At the top of its stroke a lifted carrier is locked by a pin. A plate on the carrier rises between two cheeks under the machine's frame, and the pin passes through all three. Design the front cheek. Datum is the pin's axis, x to the right, y up.

- Above: a flange's underside at y = 155, from x −165 to 125.
- Behind: a 28 mm gap for the plate, then the rear cheek. A buffer fills the gap from y 85 to 155 and x ±50; two M8 screws at (±25, 132) run through it from the front into the rear cheek.
- In front: a round pin guide, 70 mm across, on the pin's axis. Its two M6 screws at (±24, 0) reach 10 mm past its seat and must not enter the gap.
- Pin: 23.9 mm.

If the chains fail, the carrier drops 18 mm onto the pin. Its weight with the load is 9 kN, shared by both cheeks. Six a year.

Half of 9 kN on a 24 mm hole in 12 mm plate is 4,500 / (24 × 12) = 16 MPa. The drop multiplies that by a factor I can't work out simply, so S235 starts with a wide margin and the shock is to be tested.

Twelve millimetres also holds the guide's M6 screws, with 2 mm left before the gap.

The lower edge lies 38 mm below the pin. The guide's 35 mm radius is then fully seated, and 26 mm of steel remain under the hole. Toward the top the cheek widens to 260 mm, from x −150 to 110. That gives a long weld on the flange, with 15 mm of flange free at each end.

The buffer's screws pass through 9 mm holes, since they hold in the rear cheek.

The outline is laser-cut. The pin's hole is drilled and reamed in line through both cheeks after welding, because two holes made separately would not line up for a pin with 0.1 mm of play.

The model, in build123d:

```python
"""Fork cheek."""

from build123d import *

Z = Vector(0, 0, 1)
CLEAR = {4: 4.5, 5: 5.5, 6: 6.6, 8: 9, 10: 11, 12: 13.5, 16: 18}  # clearance holes
PLATE_R = 5
CHEEK_T = 12
FORK_H = 155
FORK_CHEEK = [(-150, FORK_H), (-130, -38), (45, -38), (110, 110), (110, FORK_H)]
TOP_BUFFER_SCREWS = [(-25, 132), (25, 132)]
LOCK_BORE = 24
LOCK_GUIDE_SCREWS = [(-24, 0), (24, 0)]


def holes(points, d):
    with Locations(*points):
        Hole(d / 2)


def profiled(outline, thick, *patterns):
    with BuildPart() as piece:
        with BuildSketch() as blank:
            Polygon(*outline, align=None)
            fillet(blank.vertices(), PLATE_R)
        extrude(amount=thick, dir=Z)
        for points, d in patterns:
            holes(points, d)
    return piece.part


result = profiled(FORK_CHEEK, CHEEK_T, ([(0, 0)], LOCK_BORE), (TOP_BUFFER_SCREWS, CLEAR[8]), (LOCK_GUIDE_SCREWS, 6))
```
